At 175 rpm this shaft carries 35 N m, and 87.5 N m in a stall, from a worm wheel to the removable auger of a meat grinder. Take y = 0 at the wheel's mid-plane, negative toward the auger. The wheel has a 28 mm bore, a hub from −9.4 to 14.9 and a keyway for an 8 × 7 × 20 mm key. Two 6005 bearings (25 mm bore, 12 mm wide) have their inner faces at −9.5 and 15, and a lip seal for 25 mm runs from −30 to −23. The auger ends in a 15.5 mm square with 3 mm corner radii that reaches in to y = −14 and must slide out by hand. There is room from −33 to 28.5. Meat juice can reach the front end; the rest runs in oil. 1,500 are needed yearly.

Juice at the nose and a seal lip on the journal ask for a hard stainless steel, so I turn it from 420, harden it and grind it. It is 59 mm long. The 28 mm middle carries the wheel, and its ends at −9.5 and 15 are the bearings' shoulders.

The front holds a broached 16 mm square, 20.5 mm deep, which gives the auger 0.25 mm a side to float. A 16.5 mm round bore goes 3 mm deeper, as room for the broach and its chips.

The wall over the square's corners is only 2.0 mm. Taken as a tube of that wall, it sees about 23 MPa of shear at 35 N m and 57 MPa in a stall. The keyseat, 4 mm deep, starts 1.25 mm behind the end of the bore, so the two never weaken the same section. A short lead-in at the nose ends before the seal.

The model, in CadQuery:

```python
"""Output shaft."""

import cadquery as cq

TIGHT = 0.005
WHEEL_BORE = 28
WHEEL_KEY = 8
SOCKET_FLOOR = -30
SEAT_FRONT, SEAT_BACK = -9.5, 15  # inner faces of the 6005 bearings
BEARING_W = 12
SHAFT_R = 12.5
DRIVE_SQUARE, DRIVE_CORNER, DRIVE_DEEP, KEY_L = 16, 2, 20.5, 20
SHAFT_NOSE, SHAFT_LEAD_IN = SOCKET_FLOOR - 2, 1.75  # the lead-in ends in front of the seal, so that both lips run on the journal

SHAFT_END, KEY_Y, KEY_FLOOR = SEAT_BACK + BEARING_W, (SEAT_FRONT + SEAT_BACK) / 2, WHEEL_BORE / 2 - 4
SHAFT_SEAT_R, PILOT_D, PILOT_END = WHEEL_BORE / 2 - 0.015, DRIVE_SQUARE + 0.5, SHAFT_NOSE + DRIVE_DEEP + 3
SHAFT_FRONT = [(SHAFT_R - 1, SHAFT_NOSE), (SHAFT_R + TIGHT, SHAFT_NOSE + SHAFT_LEAD_IN), (SHAFT_R + TIGHT, SEAT_FRONT), (SHAFT_SEAT_R, SEAT_FRONT)]
SHAFT_REAR = [(SHAFT_SEAT_R, SEAT_BACK - 0.5), (SHAFT_SEAT_R - 0.3, SEAT_BACK), (SHAFT_R + TIGHT, SEAT_BACK), (SHAFT_R + TIGHT, SHAFT_END - 1), (SHAFT_R - 1, SHAFT_END)]

shaft = (
    cq.Workplane("XY")
    .polyline([(0, SHAFT_NOSE), *SHAFT_FRONT, *SHAFT_REAR, (0, SHAFT_END)])
    .close()
    .revolve(360, (0, 0), (0, 1))
)

nose = cq.Workplane("ZX", origin=(0, SHAFT_NOSE, 0))
drive = nose.rect(DRIVE_SQUARE, DRIVE_SQUARE).extrude(DRIVE_DEEP).edges("|Y").fillet(DRIVE_CORNER)
pilot = nose.circle(PILOT_D / 2).extrude(PILOT_END - SHAFT_NOSE)

keyway = (
    cq.Workplane("XY", origin=(0, KEY_Y, KEY_FLOOR))
    .slot2D(KEY_L, WHEEL_KEY, 90)  # DIN 6885
    .extrude(WHEEL_KEY)
)

result = shaft.cut(drive).cut(pilot).cut(keyway)
```
